A 3.9 kg battery pack is pushed up into a robot through an opening in its steel base plate, and something must locate it there. With the plate's top face and the opening's middle as datum, the pack is 160 mm along x and 136 mm along y, and its top ends at 95.2 mm. Two sockets on the top, at x = ±55 and y = -52, must stay free. The plate has four M4 threads for the holder's screws, at x = ±95 and y = ±18. A 10 mm foam pad on the pack is to be squeezed by about 3 mm. A 25 mm belt runs round pack and holder in the y direction and hangs the pack's 38 N from the holder while the hatch below is off. A moving bar passes 95 mm from the middle on either side in x, more than 45 mm above the plate. The robot brakes, turns and bumps over sills. 1,500 a year.

The pack needs stops on four sides and a roof to press against, but its sockets must stay open. A cross of two bent straps does this with one laser-cut blank, in zinc-plated 1.9 mm steel.

The main strap is a hat, 60 mm wide. It bridges the pack along x and stands on two feet, with 5.5 mm holes that give play for setting. The cross strap is 40 mm wide and ends in two lips that reach 14 mm down the pack's other sides. All four stops leave 1 mm of play, so the pack slides in by hand. The sockets lie outside both straps.

The roof's inside is 102 mm above the plate. That leaves 6.8 mm over the pack, and the 10 mm pad is squeezed by 3.2 mm. The legs end 83 mm from the middle, 12 mm clear of the moving bar. The belt lies over the cross strap, which is wider than the belt.

The model, in FreeCAD:

```python
"""Battery holder."""

import FreeCAD as App
import Part
from FreeCAD import Vector

SHEET = 1.9
BEND_R = 2
WIDE = {3: 3.8, 4: 5.5}  # where a bend or a setting needs play


def corners(x, y):
    return [(sx * x, sy * y) for sy in (1, -1) for sx in (1, -1)]


BATTERY = (160, 136, 100)
BATTERY_PLAY = 1
STRAP_W, STRAP_H, STRAP_SCREWS = 60, 102, corners(95, 18)


def drill(shape, d, points, depth):
    holes = [Part.makeCylinder(d / 2, 2 * depth, Vector(x, y, -depth)) for x, y in points]
    return shape.cut(Part.makeCompound(holes))


def folded(across, t, *points):
    """A sheet that is bent square along these mid-thickness corners, as wide as across."""
    normal = Vector(across).normalize()
    r = BEND_R + t / 2
    edges = []
    # up one side of the sheet and back down the other
    for path in (points, points[::-1]):
        ways = [(q - p).normalize() for p, q in zip(path, path[1:])]
        sides = [normal.cross(way) * (t / 2) for way in ways]
        last = path[0] + sides[0]
        for p, a, b, u, v in zip(path[1:-1], ways, ways[1:], sides, sides[1:]):
            start = p - a * r + u
            end = p + b * r + v
            centre = p + (b - a) * r
            middle = centre + (a - b).normalize() * (start - centre).Length
            edges.append(Part.LineSegment(last, start).toShape())
            edges.append(Part.Arc(start, middle, end).toShape())
            last = end
        edges.append(Part.LineSegment(last, path[-1] + sides[-1]).toShape())
        edges.append(Part.LineSegment(path[-1] + sides[-1], path[-1] - sides[-1]).toShape())
    section = Part.Face(Part.Wire(edges))
    return section.translated(across * -0.5).extrude(across)


top = STRAP_H + SHEET / 2
leg, lip = [side / 2 + BATTERY_PLAY + SHEET / 2 for side in BATTERY[:2]]
hat = [(STRAP_SCREWS[0][0] + 9, SHEET / 2), (leg, SHEET / 2), (leg, top)]
hat += [(-x, z) for x, z in hat[::-1]]
lips = [(lip, top - 22), (lip, top), (-lip, top), (-lip, top - 22)]

holder = folded(Vector(0, STRAP_W, 0), SHEET, *[Vector(x, 0, z) for x, z in hat])
holder = holder.fuse(folded(Vector(40, 0, 0), SHEET, *[Vector(0, y, z) for y, z in lips]))
holder = drill(holder.removeSplitter(), WIDE[4], STRAP_SCREWS, 3)

result = holder
Part.show(result)
```
